A pool cleaner's filter basket is a polypropylene moulding with windows in its walls. This part covers the windows of the lower outer wall, and stops everything over 180 micron.

The wall is flat over 266 x 86 mm. It has nine windows in a row, each 21 mm wide and 68 mm high, at a pitch of 28 mm, centred on that face to within 1 mm. The cover goes on the outside, where it can be fitted flat.

Water flows from inside the basket outward, so it pushes the cover off the wall, with up to 0.05 bar when the filter is clogged. The owner hoses it clean after every run. It stays on the basket for life, in chlorinated water. Two baskets per machine make 24,000 a year.

The basket is polypropylene, so the filter is cloth woven from polypropylene monofilament, with openings of 180 micron. The two melt together, and the joint needs no glue that chlorine could attack.

The windows span 8 x 28 + 21 = 245 mm by 68 mm. The cloth measures 258 x 78 mm, which leaves a border of 6.5 mm at the ends and 5 mm above and below to weld, and stays inside the flat face.

The flow pushes outward: 0.05 bar on one window of 21 x 68 mm is 7 N. The 7 mm bars between the windows are therefore welded as well, and the cloth never spans more than 21 mm.

It is 0.5 mm thick, thin enough to hose through. A plain rectangle nests on the roll and is cut with a steel-rule die. Corners of 3 mm leave no point that could lift and peel.

The model, in CadQuery:

```python
"""Lower mesh."""

import cadquery as cq

BASKET_Y = (62.5, 114.5, 148)  # inner wall, lower and upper outer wall
MESH_WALLS = [(BASKET_Y[0], -1, 97, 114), (BASKET_Y[1], 1, 74, 68), (BASKET_Y[2], 1, 144, 20)]  # wall, the way it faces, middle and height of its panes
MESH_W, MESH_T = 258, 0.5


def mesh_size(k):
    return MESH_W, MESH_WALLS[k][3] + 10


k = 1

# Woven PP monofilament with openings of 180 micron, drawn without its weave
result = (
    cq.Workplane("XY")
    .rect(*mesh_size(k))
    .extrude(MESH_T)
    .edges("|Z")
    .fillet(3)
)
```
